In a robot joint, this part holds the motor and its front bearing true to a strain wave gear. z = 0 is the gear ring's rear face; positive z points to the motor.

- Gear ring: 170 mm outside, with a centring recess of 135 mm, 2.3 mm deep.
- Housing wall: face at z = 10, bore 132 mm. Sixteen M8 screws on 150 mm and one 8 mm dowel pass from the gear into it.
- The gear's 1,530 N m peak crosses this part to the wall, as does the motor's heat.
- Shaft seal 50 × 62 × 7 from z = -16; bearing 55 × 72 × 9 from z = -7. Both reach into a rotating hollow 80 mm across.
- Stator: 115 mm outside, 48 mm long from z = 9.5, windings 6 mm longer at each end.
- Rear plate: seats at z = 67, three M3 screws on 121.5 mm.
- 600 a year.

Bearing, stator and gear must share one axis, so I turn their seats in a single round piece. Aluminium 6061 carries the stator's heat to the flange and on into the housing wall.

The flange is 169.5 mm across and 10 mm thick, clamped between gear ring and wall. At an assumed 20 kN a screw and friction of 0.15, it holds 16 × 20 × 0.15 × 75 = 3,600 N m, over twice the peak. The pressure on its smaller face, at the gear ring, is about 46 MPa.

A 2 mm pilot centres it in the gear ring. The dowel only passes, through a 9 mm hole, so it can't fight the pilot.

A 78 mm nose reaches into the rotating hollow and holds seal and bearing there, which shortens the joint. Behind the flange the barrel is 128 mm outside and 115.08 mm inside, with room for glue round the stator. Its 6.5 mm wall leaves 1.7 mm on each side of the M3 threads.

CAD program (CadQuery, mm):

```python
"""Large motor sleeve. Here z = 0 is the joint's output seam, so the gear ring's rear face, the brief's z = 0, lies at z = 104."""

import math
import cadquery as cq

PITCH = {2.5: 0.45, 3: 0.5, 4: 0.7, 5: 0.8, 6: 1, 8: 1.25, 10: 1.5, 12: 1.75, 16: 2}
CLEAR = {2.5: 2.9, 3: 3.4, 4: 4.5, 5: 5.5, 6: 6.6, 8: 9, 10: 11, 12: 13.5}  # ISO 273
LEAD_IN = 0.5
SLIP = 0.02  # play a side at a pilot
BOND = 0.04  # glue line
PLATE_T = 8
PLATE_PILOT = 2

# the drive
gear = (50, 160, 127, 170)  # frame size, ratio, pitch diameter, outside of the circular spline
spline = (86, 104)  # z of the circular spline's two faces
pilot = (135, 4)  # of the circular spline: diameter, length
cam = (10, 35, 87)  # wave generator's hub: thickness, bore, z of its back
bulkhead = (114, 132, 132)  # of the housing: z of its two faces, bore
# Screws or dowels on a pitch circle: pcd, count, m, length, first
mount_screws = (150, 16, 8, 120, 11.25)  # through output bearing, spline and sleeve into the bulkhead
plate_screws = (121.5, 3, 3, 14, 90)
dowel = (150, 1, 8, 45, 90)  # the one that clocks the gear in its housing
seal = (50, 62, 7)  # bore, outside, width
bearing = (55, 72, 9)  # front bearing: bore, outside, width
motor = (115, 48, 87, 72, 6)  # outside, stack, air gap diameter, rotor bore, end winding
sleeve = 128
SLEEVE_PILOT = 2  # into the circular spline

gear_end = spline[1]
seal_z = cam[2] + 1
bearing_z = seal_z + seal[2] + 2
floor = bearing_z + bearing[2]
nose = bearing[1] / 2 + 3  # Radius of the sleeve's end that reaches into the dished wave generator
stack_z = floor + motor[4] + 1.5
sleeve_end = stack_z + motor[1] + motor[4] + 1.5 + PLATE_PILOT


def cut_corners(points):
    """Corners (r, z); a third number is a chamfer there."""
    out = []
    for before, (r, z, *edge), after in zip(points[-1:] + points, points, points[1:] + points[:1]):
        for other in (before, after) if edge else ():
            step = edge[0] / math.hypot(other[0] - r, other[1] - z)
            out.append((r + (other[0] - r) * step, z + (other[1] - z) * step))
        if not edge:
            out.append((r, z))
    return out


def spots(ring, z):
    pcd, count, _, _, first = ring
    return cq.Workplane("XY", origin=(0, 0, z)).polarArray(pcd / 2, first, 360, count)


def motor_sleeve_section():
    g, spigot, flange, stator = gear_end, pilot[0] / 2 - SLIP, gear[3] / 2 - 0.25, motor[0] / 2 + BOND
    seal_r, seat, relief, lip = seal[1] / 2, bearing[1] / 2 + SLIP, sum(bearing[:2]) / 4 + 1, bearing_z - 2
    return [
        (seal_r, seal_z, LEAD_IN), (nose, seal_z, LEAD_IN), (nose, g - SLEEVE_PILOT),
        (spigot, g - SLEEVE_PILOT, LEAD_IN), (spigot, g),
        (flange, g, 0.3), (flange, bulkhead[0], LEAD_IN), (sleeve / 2, bulkhead[0]),
        (sleeve / 2, sleeve_end, 0.3), (stator, sleeve_end, 0.3), (stator, stack_z),
        (stator - 1.5, stack_z), (stator - 1.5, floor),
        (seat, floor, LEAD_IN), (seat, bearing_z), (relief, bearing_z), (relief, lip + 1),
        (seal_r - 1.5, lip + 1), (seal_r - 1.5, lip), (seal_r, lip),
    ]


part = (
    cq.Workplane("XZ")
    .polyline(cut_corners(motor_sleeve_section()))
    .close()
    .revolve(360, (0, 0), (0, 1))
)

# Its pilot alone centres it in the circular spline; the gear's dowel passes with a screw's clearance.
for ring in (mount_screws, dowel):
    part = part.cut(spots(ring, gear_end).circle(CLEAR[mount_screws[2]] / 2).extrude(bulkhead[0] - gear_end))

m = plate_screws[2]
thread = plate_screws[3] - PLATE_T + 1.5
part = part.cut(spots(plate_screws, sleeve_end).circle((m - PITCH[m]) / 2).extrude(-(thread + 3 * PITCH[m])))
part = part.cut(spots(plate_screws, sleeve_end).circle(m / 2).extrude(-thread))

result = part
```
